A toy quadcopter's camera looks out through its nose and is aimed by a fingertip. This part holds the camera and tilts. Datum: the tilt axis, x along it, z toward the view, mm.

- Tilt: level to 20° down, holding by friction.
- Bearings: bores of 1.76 on the x axis, starting 7.55 either side of centre and ending at 9.2. Each is split level with the axis, half in the body's lower shell and half in its upper one, which close over the pins.
- Friction: a rubber ring, bore 1.5 and cord 0.6, goes on each side between this part and the bearing, squeezed by a quarter.
- Nose opening: 15.1 wide, 10.3 high in the middle, through a wall that lies 1.0 to 2.6 ahead of the axis there.
- Stop when level: a rib 4.68 below the axis, 4 to 5 behind it. Stop at 20°: a rib 5.58 above the axis, 0.7 to 1.7 behind it.
- Camera: housing 6.2 × 6.2 × 3.5, with a barrel 5.2 across and 0.9 long in front. A ribbon leaves its back.
- Finger push: 15 N on the face, 4.4 off centre.
- 200,000 a year.

I make it a hollow ABS moulding with two stub pins in one piece, parted through the pins' axis so that both halves of the mould pull straight.

The rings set the width. A 0.6 mm cord squeezed by a quarter is 0.45 mm, so the sides stand 7.1 mm from centre and the block is 14.2 mm wide. A height of 9.4 mm leaves the same 0.45 mm gap in the opening. The face is 2.5 mm ahead of the axis, and the heel 5 mm behind it rests on the level stop.

The pins are 1.6 mm thick and end at 9 mm. An off-centre push puts about 11.5 N on the nearer one. Taken at the middle of its bearing, 1.2 mm from the block, that is 11.5 × 1.2/0.40 = 34 MPa, which is close to the limit for ABS and needs a test.

The camera slides in from behind against the 1.2 mm face, between two ribs 6.4 mm apart, and is glued. Its barrel sits in a hole of about 5.8 mm.

CAD program (build123d, mm):

```python
"""Camera block."""

import math
from functools import cache
from build123d import *

INNER_DRAFT = 0.6
SLIP = 0.1
CAMERA_W, CAMERA_H, CAMERA_SIDE_H, CAMERA_DEEP, CAMERA_WALL = 14.2, 9.4, 8.5, 7.5, 1.2
TILT_BACK = 2.5
TRUNNION_D = 1.6
TRUNNION_END = 9
EYE_D = 5.8
SENSOR_W = 6.2
ON_BASE = (Align.CENTER, Align.CENTER, Align.MIN)


def tan(angle):
    return math.tan(math.radians(angle))


def drafted(outline, wide, narrow, angle=INNER_DRAFT):
    """The outline, true to size at height wide, drawn in toward height narrow."""
    way = Vector(0, 0, math.copysign(1, narrow - wide))
    with BuildPart() as prism:
        extrude(Pos(0, 0, wide) * outline, amount=abs(narrow - wide), dir=way)
    walls = lambda solid: [face for face in solid.faces() if abs(face.normal_at().Z) < 0.5]
    return Part([solid.draft(walls(solid), Plane((0, 0, wide), z_dir=way), angle) for solid in prism.solids()])


def rib(at, size, root, tip, turn=0):
    """A drafted rib or pocket, of that size at its tip."""
    grow = 2 * abs(tip - root) * tan(INNER_DRAFT)
    with BuildSketch() as foot:
        with Locations(at):
            Rectangle(size[0] + grow, size[1] + grow, rotation=turn)
    return drafted(foot.sketch, root, tip)


@cache
def camera_outline(grow=0):
    """Face of the camera block: arched above and below, widest at the height of the tilt axis."""
    w, h, side_h = CAMERA_W / 2 + grow, CAMERA_H / 2 + grow, CAMERA_SIDE_H / 2 + grow
    with BuildSketch() as outline:
        with BuildLine():
            ThreePointArc((w - 0.1, side_h), (0, h), (0.1 - w, side_h))
            Line((w, 0), (w - 0.1, side_h))
            Line((-w, 0), (0.1 - w, side_h))
            mirror(about=Plane.XZ)
        make_face()
        fillet([v for v in outline.vertices() if abs(v.Y) > 1], max(0.7 + grow, 0.3))
    return outline.sketch


CAMERA_HEEL = CAMERA_DEEP - TILT_BACK


@cache
def make_camera_block():
    """Looks along +z; the tilt axis is x."""
    with BuildPart() as block:
        add(drafted(camera_outline(), 0, TILT_BACK))
        chamfer(block.edges().group_by(Axis.Z)[-1], 0.25)
        add(drafted(camera_outline(), 0, -CAMERA_HEEL))
        Cylinder(TRUNNION_D / 2, 2 * TRUNNION_END, rotation=(0, 90, 0))
        add(drafted(camera_outline(-CAMERA_WALL), -CAMERA_HEEL, TILT_BACK - CAMERA_WALL), mode=Mode.SUBTRACT)
        for side in (1, -1):  # ribs that key the sensor
            add(rib((side * (SENSOR_W / 2 + SLIP + CAMERA_WALL / 2), 0), (CAMERA_WALL, 3), TILT_BACK - CAMERA_WALL / 2, -1))
        with Locations((0, 0, TILT_BACK - CAMERA_WALL)):
            Cone(EYE_D / 2 - 0.1, EYE_D / 2 + 0.1, CAMERA_WALL, align=ON_BASE, mode=Mode.SUBTRACT)
    return block.part


result = make_camera_block()
```
